A thin plastic cover on a robot's forearm is pulled against a casting by six screws. It needs something for them to bite in.

- The cover is 2.5 mm ABS and painted outside. No screw, hole or mark may show there.
- From the cover's inner face to the casting is 8.9 mm at each screw. This part also keeps that distance.
- A 2.9 mm tapping screw comes through the casting, square to the cover, and reaches 6.4 mm into this part.
- The cover comes off for service a few times in its life.
- Six for each arm, 1,200 a year.

No hole may show outside, so the boss has to be stuck to the cover's inner face. ABS is the natural choice, since solvent cement welds it to an ABS cover.

It is a plain tube turned from rod: 8.9 mm long, so that it meets the casting and the screw cannot pull the cover inwards. The outside is 7 mm, which leaves a wall of 2.35 mm round the 2.3 mm pilot hole and a fair area for the cement. The screw reaches 6.4 mm in, but the last 2.3 mm of that is its tapered point, so it cuts a full thread over about 4.1 mm, 1.4 times its diameter. That shears over π x 2.9 x 4.1 = 37 mm², which at 20 MPa for ABS holds some 700 N, far more than a thin cover asks. 2.5 mm of hole remains in front of its tip. The pilot goes right through, because a blind hole would only make turning slower. A shape this simple needs no mould at 1,200 a year.

The part in build123d (millimetres):

```python
"""Cover boss."""

from math import radians, tan
from types import SimpleNamespace as Sizes
from build123d import *

FORE = Sizes(foot=136, tip=124, sole=2, heel=70, draft=1, ring=132, pitch_ring=86)
INNER_SKIN = (80, 45, 16)
INNER_SEAM = (92, 32, 26)
OUTER_SKIN = (134, FORE.sole, 22)
SHELL = Sizes(wall=2.5, inner_draft=0.75, outer_draft=1.2, inner_inset=1, inner_round=8, outer_round=6, boss=7, pilot=2.3)
BOX = Sizes(inset=7, wall=4, nose=-34, start=66, end=250, back=(OUTER_SKIN[0] - SHELL.wall, 9, 26), deck=(INNER_SEAM[0], 39.5, 30), window=(30, 125, 140))
FORE_ROOM = Sizes(recess=118, clear=88, way=20, spot=66, well=8, channel=10, port=(20, 42), exit=(18, 118),
                  outer_screws=(42, (60, 150, 235)), inner_screws=(35, (85, 205, 330)), saddles=(95, 185), foot_saddle=47, foot_spots=(30, 26))


def outline(corners):
    """Points (radius, z) of a turned section whose corners are (diameter, z) or (diameter, z, chamfer)."""
    spots, points = [Vector(c[0] / 2, c[1]) for c in corners], []
    for k, corner in enumerate(corners):
        ways = [(spots[n % len(spots)] - spots[k]).normalized() * corner[2] for n in (k - 1, k + 1)] if len(corner) > 2 else [Vector()]
        points += [((spots[k] + way).X, (spots[k] + way).Y) for way in ways]
    return points


def section(corners):
    with BuildSketch(Plane.XZ) as half:
        Polygon(*outline(corners), align=None)
    return half.sketch


def ring(bore, outside, low, high, *chamfer):
    return [(bore, high, *chamfer), (outside, high, *chamfer), (outside, low, *chamfer), (bore, low, *chamfer)]


def turn(corners, on=Plane.XY, mode=Mode.ADD):
    revolve(on * section(corners), Axis(on.origin, on.z_dir), mode=mode)


CROWN = FORE.foot / 2 * tan(radians(FORE.draft))  # the casting's draft lifts its faces by this much at the parting
BOX_BACK, BOX_FLOOR, LINING = (Plane((0, y, 0), (0, 0, 1), (0, 1, 0)) for y in (BOX.back[0], INNER_SEAM[0] + BOX.wall - 1.5, INNER_SKIN[0] + SHELL.wall))
BOSS_LENGTH = round(INNER_SEAM[0] - CROWN * (1 - 2 * FORE_ROOM.inner_screws[0] / FORE.foot) - LINING.origin.Y, 1)


def cover_boss_section():
    return ring(SHELL.pilot, SHELL.boss, 0, BOSS_LENGTH)


with BuildPart() as boss:  # cemented into the inner cover
    turn(cover_boss_section())

result = boss.part
```
